Design the neck of a robot's welding torch. It carries 350 A for 60% of the time, shielding gas, and a wire liner of 4 mm diameter, all in one piece.

Its rear end is brazed into a socket of 12.1 mm bore, 16 mm deep. The liner is pushed in from behind, through a 10 mm bore that opens in the socket's floor. From the socket's floor, which is the datum, it must run straight for at least 148 mm, because a rigid mica tube of 12.1 mm bore and a steel jacket slide over it. The front end lies 225 mm ahead and 39.5 mm below the rear axis, and points 35° down. The tip holder screws onto the last 12 mm with an M12 × 1 thread, and seats on the end face.

The arc is close by, so the part runs hot. The liner is replaced often and must slide through easily. Quantity: 1,200 a year.

Current, gas and liner in one piece means a thick copper tube. The sockets fix 12 mm outside. I choose a 2.5 mm wall, which leaves a 7 mm bore: the 4 mm liner has room to slide, and 26 mm² stays open round it for gas. Left square, the rear edge of this bore would stand 1.5 mm inside the 10 mm bore behind it, and a new liner could catch there. So that edge has a 1.5 mm × 45° chamfer, which opens it to 10 mm and leaves 1 mm of wall to sit on the socket's floor.

350 A at 60% heats like 350 × √0.6 = 271 A. The wall has 75 mm² of copper, so it carries 3.6 A/mm², and about 5 at the root of the tip holder's thread.

The tube is straight for 150 mm, then bends by 35° on a 60 mm radius to its middle line, and ends in a 50 mm straight tail. That puts the end where it is asked for. The outer side stretches by 6 / 60 = 10%, which copper takes well, and the gentle curve keeps the liner's friction low. The tail leaves ample straight length for the 12 mm thread.

CAD program (build123d, mm):

```python
"""Torch neck. x runs forward along the rear axis and z up; the socket's floor, the datum, is at x = 10."""

from build123d import *

NECK_D, NECK_WALL, NECK_FROM, NECK_STRAIGHT, NECK_RADIUS, NECK_BEND, NECK_TAIL = 12, 2.5, 10, 150, 60, 35, 50
NECK_LEAD = 1.5  # chamfer that opens the rear mouth to the 10 mm bore behind it, so that a new liner can't catch
d = NECK_D
bore = NECK_D - 2 * NECK_WALL
start = NECK_FROM
tail = NECK_TAIL

with BuildPart() as neck:
    with BuildLine(Plane.XZ):
        Line((start, 0), (NECK_FROM + NECK_STRAIGHT, 0))
        bend = CenterArc((NECK_FROM + NECK_STRAIGHT, -NECK_RADIUS), NECK_RADIUS, 90, -NECK_BEND)
        PolarLine(bend @ 1, tail, -NECK_BEND)
    with BuildSketch(Plane.YZ.offset(start)):
        Circle(d / 2)
        Circle(bore / 2, mode=Mode.SUBTRACT)
    sweep()
    chamfer(neck.faces().sort_by(Axis.X)[0].inner_wires()[0].edges(), NECK_LEAD)

result = neck.part
```
